- Inner half of a track's side frame, a channel 160 mm wide. Datum: x from the drive axis, y from the track's middle, z from the ground.
- Meets the outer half at y = 0; top face at z = 525, outer face at y = 80.
- Eight M14 roller bolts: z = 145, x = 228 + 305k.
- Two cross tubes, 120 × 80 mm, corners R15, up to 1 % oversize: x = 565 and 2,065, z = 268.
- Two rail tongues, 20 mm thick, x = 2,325 to 2,660: z = 376 and 472.
- Carrier blocks 71.2 mm wide, standing on z = 501: x = 865 and 1,735.
- Plates with 60 mm tabs in the top seam: x = 1,032–1,040, 1,192–1,200, 1,348–1,368.
- Rear plate: x = 238–258, from z = 305 up.
- Idler, 72 mm wide, rises through the top from x = 2,415.
- Shoes pass below at z = 40, climbing at 31 degrees from x = 2,405.
- Carries half of 33 kN. Mud, stones. 50 a year.

The skirt has to place more than a dozen neighbours accurately along 2.5 m, so I let a laser cut every opening in one flat blank of 8 mm S355, which welds well.

A full channel, 400 mm deep and only 160 wide, would strike the brake's tool at its second fold. Half a channel needs one fold, with 16 mm inside radius, and a butt weld along the middle.

The tube windows are 122 × 82 mm. A tube 1 % oversize is 121.2 mm wide: in a window of 121.2 × 81.2 mm it would have no play left and could jam, while these leave it 0.4 mm on each side. Rail slots and tab notches have 0.4 mm of play all round. The idler's slot leaves 4 mm beside the wheel and ends in a 40 mm radius, since a sharp corner would start a crack between the cheeks.

The lower edge lies at z = 125, which leaves 12 mm of steel below the roller bolts' holes, and slopes up at the nose with the chain. The rear edge steps back round the drive. The free edges of the upright web are broken by 0.3 mm, and so is the top's free end at x = 2,670, which a hand can reach too and could be cut on if it were left square.

CAD program (FreeCAD, mm):

```python
"""Right inner skirt."""

import math
import FreeCAD as App
import Part
from FreeCAD import Vector

DRIVE_Z, IDLER_Z = 415, 424
ROLLER_XS = [228 + 305 * k for k in range(8)]
CARRIER_XS = (865, 1735)
BEAM_XS, BEAM_Z = (565, 2065), 268
EDGE_BREAK = 0.3  # on cut edges that a hand meets, where the piece isn't tumbled
RAIL_V, SHOE_V = 30, 25
SHOE_T = 6
GROUSER_H = 12
PAD_H = 22
PIN_Z = PAD_H + GROUSER_H + SHOE_T + SHOE_V
FRAME_HALF, SKIRT_T, FOLD_R = 80, 8, 16
FRAME_BOTTOM, FRAME_TOP = 125, 525
INSIDE = FRAME_HALF - SKIRT_T
FOLD_Y, FOLD_Z = INSIDE - FOLD_R, FRAME_TOP - SKIRT_T - FOLD_R
BEAK_X = 170
BEAK_Z = 220
RAMP_X, NOSE_X, NOSE_Z, NOSE_R, FLANGE_END_X = 2386, 2706, 340, 30, 2670
IDLER_CUT_X, IDLER_CUT_R = 2400, 40
NOTCH_W = 72
SLOT_PLAY = 0.4
RAIL_X0 = 2325
RAIL_TAB_X1 = 2660
RAIL_T = 20
RAIL_GAP = 76
RAIL_ZS = [IDLER_Z + k * (RAIL_GAP + RAIL_T) / 2 for k in (-1, 1)]
RIB_XS = (1040, 1200)
RIB_T = 8
RIB_TAB_W = 60
REACTION_T = 20
GREASE_X = 2024
BASE_X = 238
BASE_T = 20
BASE_H = 220
BEAM_SIZE = (120, 80)
BEAM_R = 15
BEAM_PLAY = 1  # a tube may be 1 % over, which takes 0.6 of it
TREAD_D = 100
ROLLER = dict(bolt=14)
ROLLER_Z = PIN_Z + RAIL_V + TREAD_D / 2
SPRING_FITTED = 600
SPRING_FLANGE_T = 16
VALVE_W = 40
METRIC = {14: (2, 15.5, 21, 8.8, 12.8, 21, 12)}


def polar(r, angle, centre=(0, 0)):
    return centre[0] + r * math.cos(math.radians(angle)), centre[1] + r * math.sin(math.radians(angle))


CYLINDER_X = GREASE_X - VALVE_W
SPRING_X = CYLINDER_X - SPRING_FITTED
REACTION_X = SPRING_X - SPRING_FLANGE_T
BASE_X1, BASE_Z0 = BASE_X + BASE_T, DRIVE_Z - BASE_H / 2
BULKHEADS = [*[(x - RIB_T / 2, RIB_T) for x in RIB_XS], (REACTION_X - REACTION_T / 2, REACTION_T)]
BEAM_WINDOW = [side + 2 * BEAM_PLAY for side in BEAM_SIZE]


def across(shape):
    """The edges that run through the thickness of an upright plate."""
    return [e for e in shape.Edges if abs(e.Length - SKIRT_T) < 1e-6]


def skirt_web():
    """The upright part of a skirt, up to where the fold begins."""
    outline = [(BEAK_X, FRAME_BOTTOM), (RAMP_X, FRAME_BOTTOM), (NOSE_X, NOSE_Z), (NOSE_X, FOLD_Z),
               (BASE_X1, FOLD_Z), (BASE_X1, BASE_Z0), (BASE_X, BASE_Z0), (BEAK_X, BEAK_Z)]
    points = [Vector(x, -INSIDE, z) for x, z in outline]
    web = Part.Face(Part.makePolygon(points + points[:1])).extrude(Vector(0, -SKIRT_T, 0))
    web = web.makeFillet(NOSE_R, [e for e in across(web) if e.CenterOfMass.x > NOSE_X - 1])
    web = web.makeFillet(SKIRT_T, [e for e in across(web)
                                   if e.CenterOfMass.x < BEAK_X + 1 and e.CenterOfMass.z < FRAME_BOTTOM + 1])

    cuts = [Part.makeCylinder(METRIC[ROLLER["bolt"]][1] / 2, SKIRT_T, Vector(x, -INSIDE, ROLLER_Z), Vector(0, -1, 0))
            for x in ROLLER_XS]
    for z in RAIL_ZS:
        cuts.append(Part.makeBox(RAIL_TAB_X1 - RAIL_X0 + 2 * SLOT_PLAY, SKIRT_T, RAIL_T + 2 * SLOT_PLAY,
                                 Vector(RAIL_X0 - SLOT_PLAY, -FRAME_HALF, z - RAIL_T / 2 - SLOT_PLAY)))
    width, height = BEAM_WINDOW
    for x in BEAM_XS:
        window = Part.makeBox(width, SKIRT_T, height, Vector(x - width / 2, -FRAME_HALF, BEAM_Z - height / 2))
        cuts.append(window.makeFillet(BEAM_R, across(window)))
    return web.cut(cuts)


def fork_cut():
    """The idler's slot along the frame's middle, round at its root and open toward the nose."""
    x, r, z = IDLER_CUT_X + IDLER_CUT_R, IDLER_CUT_R, FRAME_TOP
    root = Part.Arc(Vector(x, r, z), Vector(IDLER_CUT_X, 0, z), Vector(x, -r, z)).toShape()
    sides = Part.makePolygon([Vector(x, -r, z), Vector(NOSE_X, -r, z), Vector(NOSE_X, r, z), Vector(x, r, z)])
    return Part.Face(Part.Wire([root, *sides.Edges])).extrude(Vector(0, 0, -SKIRT_T))


def skirt_top():
    """The fold and the flat top of a skirt."""
    def at(y, z):
        return Vector(BASE_X1, y, z)

    centre, outer_r = (-FOLD_Y, FOLD_Z), FOLD_R + SKIRT_T
    outside = Part.Arc(at(-FRAME_HALF, FOLD_Z), at(*polar(outer_r, 135, centre)), at(-FOLD_Y, FRAME_TOP)).toShape()
    flat = Part.makePolygon([at(-FOLD_Y, FRAME_TOP), at(0, FRAME_TOP),
                             at(0, FRAME_TOP - SKIRT_T), at(-FOLD_Y, FRAME_TOP - SKIRT_T)])
    inside = Part.Arc(at(-FOLD_Y, FRAME_TOP - SKIRT_T), at(*polar(FOLD_R, 135, centre)), at(-INSIDE, FOLD_Z)).toShape()
    foot = Part.LineSegment(at(-INSIDE, FOLD_Z), at(-FRAME_HALF, FOLD_Z)).toShape()
    profile = Part.Face(Part.Wire([outside, *flat.Edges, inside, foot]))
    return profile.extrude(Vector(FLANGE_END_X - BASE_X1, 0, 0))


def skirt():
    """Half a side frame, standing on the -y side of its track; the bulkheads' tabs lie in notches of its top edge. The free edges of its web and the free end of its top are dressed, the welded ones left square."""
    half = skirt_top().cut(fork_cut())

    # What dressing takes off the top's free end, all round but for its foot, which stands on the web
    end = max(half.Faces, key=lambda f: f.CenterOfMass.x)
    burr = half.cut(half.makeChamfer(EDGE_BREAK, sorted(end.Edges, key=lambda e: e.CenterOfMass.z)[1:]))

    notches = []
    for x, thickness in BULKHEADS:
        length, width = thickness + 2 * SLOT_PLAY, RIB_TAB_W + 2 * SLOT_PLAY
        notches.append(Part.makeBox(length, width, SKIRT_T, Vector(x - length / 2, -width / 2, FRAME_TOP - SKIRT_T)))
    for x in CARRIER_XS:
        notches.append(Part.makeBox(NOTCH_W, FRAME_HALF, FRAME_HALF, Vector(x - NOTCH_W / 2, -FRAME_HALF, FOLD_Z)))
    half = half.cut(notches).fuse(skirt_web()).removeSplitter()

    sides = sorted(half.Faces, key=lambda f: f.Area)[-2:]
    free = [e for side in sides for e in side.OuterWire.Edges
            if e.CenterOfMass.z < BASE_Z0 - 1 or e.CenterOfMass.x > FLANGE_END_X]
    half = half.makeChamfer(EDGE_BREAK, free)
    return half.cut(burr).removeSplitter()


result = skirt().mirror(Vector(0, 0, 0), Vector(0, 1, 0))
Part.show(result)
```
